It carries the far end of a gauge's sensor wire and brings the current back to the header. All distances are from the header's inner face and the tube's axis.

- Pin: 1 mm thick, parallel to the axis and 6 mm from it, ending 5 mm from the face. The part is joined to its side.
- Sensor wire: 0.0127 mm thick, drawn as 0.1 mm, on the axis, under a pull of 0.07 N toward the header. Its free span ends at 58.25 mm, and the joint may use the next 2 mm.
- Ceramic disc from 53.9 to 55.4 mm, already in place, with a 0.7 mm hole 5.25 mm from the axis. The part is put in from the far end and may lean on this hole.
- The tube's end wall is at 66.8 mm.
- The wire's end may not wander sideways by more than a few tenths.
- Vacuum, near a wire at 120 °C; 3,000 a year.

The far end should stay put, so stiffness decides here. I bend 0.5 mm 301 spring wire twice in one plane, at 1.25 mm radius.

The long leg starts 2 mm from the header and measures 55 mm to the first corner. Its first 3 mm lap the pin for welding. Being straight, it threads through the disc's hole from the far end. Beyond the disc it crosses 4.95 mm, to 0.3 mm from the axis, and turns away from the header beside the sensor wire, which leaves a straight 2 mm lap for the sensor wire.

The pull acts on the axis, 5.25 mm from the leg, and bows it. Free over its 52 mm, the leg would move 0.07 × 5.25 × 52² / (2 × 583 N·mm²) = 0.85 mm sideways at its end. The hole in the disc leaves 0.1 mm all round and stops it there. In 0.2 mm wire the leg would be 39 times limper and would hang on the disc alone.

The model, in build123d:

```python
"""Long support. The tube's axis is z; z = 0 is 2 mm from the header's inner face, and the far end is toward -z."""

from build123d import *

PIN_D = 1
PIN_CIRCLE = 12
WIRE_D = 0.1
WIRE_LAP, WIRE_SPAN = 2, 46
SHORT_L = 7
LONG_D = 0.5
SUPPORT_R = 1.25
LONG_L = SHORT_L + WIRE_LAP + WIRE_SPAN


def support_radii(d):
    """How far from the tube's axis a support of this wire laps its pin, and the sensor wire."""
    return (PIN_CIRCLE - PIN_D - d) / 2, (WIRE_D + d) / 2


d = LONG_D
length = LONG_L

root, tip = support_radii(d)
with BuildPart() as support:
    with BuildLine(Plane.XZ):
        FilletPolyline((root, 0), (root, -length), (tip, -length), (tip, -length - SUPPORT_R - WIRE_LAP), radius=SUPPORT_R)
    with BuildSketch(), Locations((root, 0)):
        Circle(d / 2)
    sweep()

result = support.part
```
